- A furnace door of about 800 kg hangs on this pivot and turns 9° on it to lock.
- Datum: middle of the hub on the door's arm, minus toward the door.
- The hub holds two bronze bushes, bore 80, from 22 to 78 on each side of the middle.
- The door has two dished walls with water between: the outer at −101 to −107, the inner at −120 to −132, each with a central hole of 80.1. Both joints must be tight.
- The door's centre of gravity lies no farther from the hub than −344.
- The door needs at least 0.3 end float each way, so that gas pressure doesn't load the arm. A cap of 115 diameter retains it at the far end.
- 12 a year.

The weight overhangs, so the near bush takes 7.8 × (344 + 50)/100 = 31 kN. Bending there is 7.8 kN × 294 mm = 2.3 kN·m, or 46 MPa on an 80 mm shaft. S355 carries that easily and welds well to the door.

I turn it from one bar. The running part is 79.9, for 0.1 of play in the bushes. A collar of 120 stands against the outer wall and gives the near bush its thrust face. It starts at −78.5 and the shaft ends at +78.5, so collar and cap each leave 0.5 of float.

The door's end is 80 across and runs on to −139. It passes both walls and stands 7 mm inside, where the vacuum-side weld goes. Three M12 holes on a 46 circle take the cap.

CAD program (build123d, mm):

```python
"""Trunnion."""

from build123d import *

TRUNNION_D = 80
ADD = Mode.ADD
CUT = Mode.SUBTRACT


def circle_of(circle, count, on=Pos(), start=0.5):
    """Places on a bolt circle; by default the first lies half a pitch from the x axis."""
    return [on * Rot(0, 0, 360 * (k + start) / count) * Pos(circle / 2, 0, 0) for k in range(count)]


def outline(points):
    """A sketch through (u, v) or (u, v, corner radius)."""
    with BuildSketch() as sketch:
        Polygon(*[p[:2] for p in points], align=None)
        for u, v, radius in (p for p in points if len(p) == 3 and p[2]):
            fillet(sketch.vertices().sort_by_distance((u, v, 0))[0], radius)
    return sketch.sketch


def turned(profile, on=Pos(), mode=ADD, arc=360):
    """Revolves an (r, z) outline or sketch about the place's z."""
    revolve(on * Plane.XZ.location * (outline(profile) if isinstance(profile, list) else profile), Axis.Z.located(on), arc, mode=mode)


def broken(profile, edge):
    """An anticlockwise (r, z) outline with a chamfer on each outer corner."""
    points, out = [Vector(*p) for p in profile], []
    for a, b, c in zip(points[-1:] + points, points, points[1:] + points[:1]):
        corner = edge and b.X > 0 and (b - a).cross(c - b).Z > 0 and min((b - a).length, (c - b).length) > 1.5 * edge
        out += [b + (other - b).normalized() * edge for other in (a, c)] if corner else [b]
    return [(p.X, p.Y) for p in out]


def stepped(start, *steps, bore=0, on=Pos(), mode=ADD, edge=0):
    """A shaft from z = start, in steps of (diameter, up to z), with chamfers of edge."""
    heights = [start] + [z for _, z in steps]
    turned(broken([(bore / 2, start), *[(d / 2, h) for (d, z), z0 in zip(steps, heights) for h in (z0, z)], (bore / 2, heights[-1])], edge), on, mode)


def rod(d, z0, z1, places=Pos(), mode=ADD):
    with Locations(*[place * Pos(0, 0, (z0 + z1) / 2) for place in (places if isinstance(places, list) else [places])]):
        Cylinder(d / 2, abs(z1 - z0), mode=mode)


def drill(d, z0, z1, places=Pos()):
    rod(d, z0, z1, places, CUT)


HUB_HALF = 72

with BuildPart() as piece:
    stepped(-139, (TRUNNION_D, -101), (120, -HUB_HALF - 6.5), (TRUNNION_D - 0.1, HUB_HALF + 6.5), edge=1.5)
    drill(12, HUB_HALF - 25, HUB_HALF + 7, circle_of(46, 3))

result = piece.part
```
